Each tower of a wafer flipper holds a belt drive that must be closed off from the clean room. This hood goes round it; a flat panel closes its outer side. Origin: flip axis on the upright's outer face; x across, y up, z outward, in mm.

- Upright: 20 thick, round top of radius 53, straight sides down to a base plate at y −331. M4 threads, 10 deep, at x ±46, y −25, −165 and −305.
- Panel: M2.5 screws at x ±46, y −35, −175 and −315.
- Inside: a stop arm sweeps radius 42. Two stops, 9 in diameter, stand at radius 38.5, 18.3° below horizontal. A belt idler swings out to x 44.5, between y −102 and −146. A hose elbow ends at z 44.

The drive is serviced with the hood in place. It is wiped with alcohol and carries no load beyond a 50 N push. We need 80 a year.

A frame round the drive, open toward the panel, lets belt and hoses be reached without taking the hood off. At 80 a year it is milled from 6061; a casting tool would not pay.

The wall is 6 mm so that it can be stepped where it meets the upright. The inner 3 mm rest on the upright's face. The outer 2.9 mm lap its edge by 4.5 mm, with 0.1 mm of play, and cover the joint. The lip is chamfered outside.

The panel's seat lies at z 45.1, 1.1 mm beyond the elbow.

Six bosses reach in to x 39. Each holds an M4 hole and, 10 mm lower, the panel's M2.5 thread. They stand above and below the idler's swing, which reaches out to x 44.5. The M4 heads are sunk 13 mm, so the panel hides them and a 40 mm screw reaches 7.9 mm into the upright.

Inner corners of 8.5 mm let a 16 mm cutter work through the 45 mm depth. The bottom stays 0.3 mm off the base.

CAD program (FreeCAD, mm):

```python
"""Tower hood. Its lip, on z = 0, laps the upright's edge."""

import FreeCAD as App
import Part
from FreeCAD import Vector

SEAM = 0.3  # between a cover and what it meets
PITCH = {2: 0.4, 2.5: 0.45, 3: 0.5, 4: 0.7, 5: 0.8, 6: 1}
CLEAR = {2: 2.4, 2.5: 2.9, 3: 3.4, 4: 4.5, 5: 5.5, 6: 6.6, 8: 9}
COUNTERBORE = {2.5: 5, 3: 6, 4: 8, 5: 10, 6: 12, 8: 15}
BASE_T = 16
TOWER_W = 67
FLIP_Z = 347
TOWER_H = FLIP_Z - BASE_T
UPRIGHT_R = 53
UPRIGHT_T = 20
HOOD_R, HOOD_LIP, HOOD_CHAMFER = 56, 15.5, 2.5
HOOD_REBATE = UPRIGHT_R + 0.1
HOOD_WALL, HOOD_BOSS, HOOD_SINK = 6, 7, 13
HOOD_SCREW_X, HOOD_SCREW_Y = 46, (-25, -165, -305)
HOOD_SCREWS = [(x, y) for y in HOOD_SCREW_Y for x in (-HOOD_SCREW_X, HOOD_SCREW_X)]
PANEL_T = 1.9
PANEL_AT = TOWER_W - PANEL_T
PANEL_STEP = 10  # from a hood screw to its panel screw
PANEL_SCREWS = [(x, y - PANEL_STEP) for x, y in HOOD_SCREWS]
DOWN = Vector(0, 0, -1)


def outline(*corners):
    """A closed figure of (x, y) or (x, y, corner radius), its corners square."""
    bends = []
    for before, corner, after in zip(corners[-1:] + corners[:-1], corners, corners[1:] + corners[:1]):
        p = Vector(corner[0], corner[1], 0)
        radius = corner[2] if len(corner) > 2 else 0
        u = (Vector(before[0], before[1], 0) - p).normalize()
        v = (Vector(after[0], after[1], 0) - p).normalize()
        middle = p + (u + v) * radius - (u + v).normalize() * radius
        bends.append((radius, p + u * radius, middle, p + v * radius))
    edges = []
    for (radius, start, middle, end), following in zip(bends, bends[1:] + bends[:1]):
        if radius:
            edges.append(Part.Arc(start, middle, end).toShape())
        edges.append(Part.LineSegment(end, following[1]).toShape())
    return Part.Face(Part.Wire(edges))


def symmetric(*half):
    """The figure whose right half has these corners."""
    return outline(*half, *[(-c[0], *c[1:]) for c in half[::-1] if c[0]])


def arch(radius, drop):
    """A tower's outline: round about the origin, straight below it."""
    right, left = Vector(radius, 0, 0), Vector(-radius, 0, 0)
    top = Part.Arc(right, Vector(0, radius, 0), left).toShape()
    sides = Part.makePolygon([left, Vector(-radius, -drop, 0), Vector(radius, -drop, 0), right])
    return Part.Face(Part.Wire([top] + sides.Edges))


def tapped(size, depth, at):
    """A blind thread, with its core hole two pitches deeper."""
    thread = Part.makeCylinder(size / 2, depth, at, DOWN)
    core = Part.makeCylinder((size - PITCH[size]) / 2, depth + 2 * PITCH[size], at, DOWN)
    return thread.fuse(core)


def counterbored(size, sink, depth, at):
    hole = Part.makeCylinder(CLEAR[size] / 2, depth, at, DOWN)
    return hole.fuse(Part.makeCylinder(COUNTERBORE[size] / 2, sink, at, DOWN))


depth, seat = PANEL_AT - HOOD_LIP, UPRIGHT_T - HOOD_LIP
wall, boss = HOOD_R - HOOD_WALL, HOOD_SCREW_X - HOOD_BOSS
ends = [(y + HOOD_BOSS, y - PANEL_STEP - HOOD_BOSS) for y in HOOD_SCREW_Y]
bosses = [corner for top, low in ends for corner in ((wall, top, 8.5), (boss, top, 2), (boss, low, 2), (wall, low, 8.5))]

hood = arch(HOOD_R, TOWER_H - SEAM).extrude(Vector(0, 0, depth))
rim = [e for e in hood.Edges if e.CenterOfMass.z < 0.01 and e.CenterOfMass.y > SEAM - TOWER_H + 1]
hood = hood.makeChamfer(HOOD_CHAMFER, rim)
hood = hood.cut(arch(HOOD_REBATE, TOWER_H).extrude(Vector(0, 0, seat)))

figure = symmetric((wall, 0), *bosses[:-2], (boss, HOOD_WALL - TOWER_H, 8.5))  # the lowest bosses fill the corners
inside = figure.extrude(Vector(0, 0, depth))
inside = inside.fuse(Part.makeCylinder(wall, depth, Vector(0, 0, 0), Vector(0, 0, 1), 180)).removeSplitter()
hood = hood.cut(inside)

for x, y in HOOD_SCREWS:
    hood = hood.cut(counterbored(4, HOOD_SINK, depth, Vector(x, y, depth)))
for x, y in PANEL_SCREWS:
    hood = hood.cut(tapped(2.5, 8, Vector(x, y, depth)))

result = hood.removeSplitter()
Part.show(result)
```
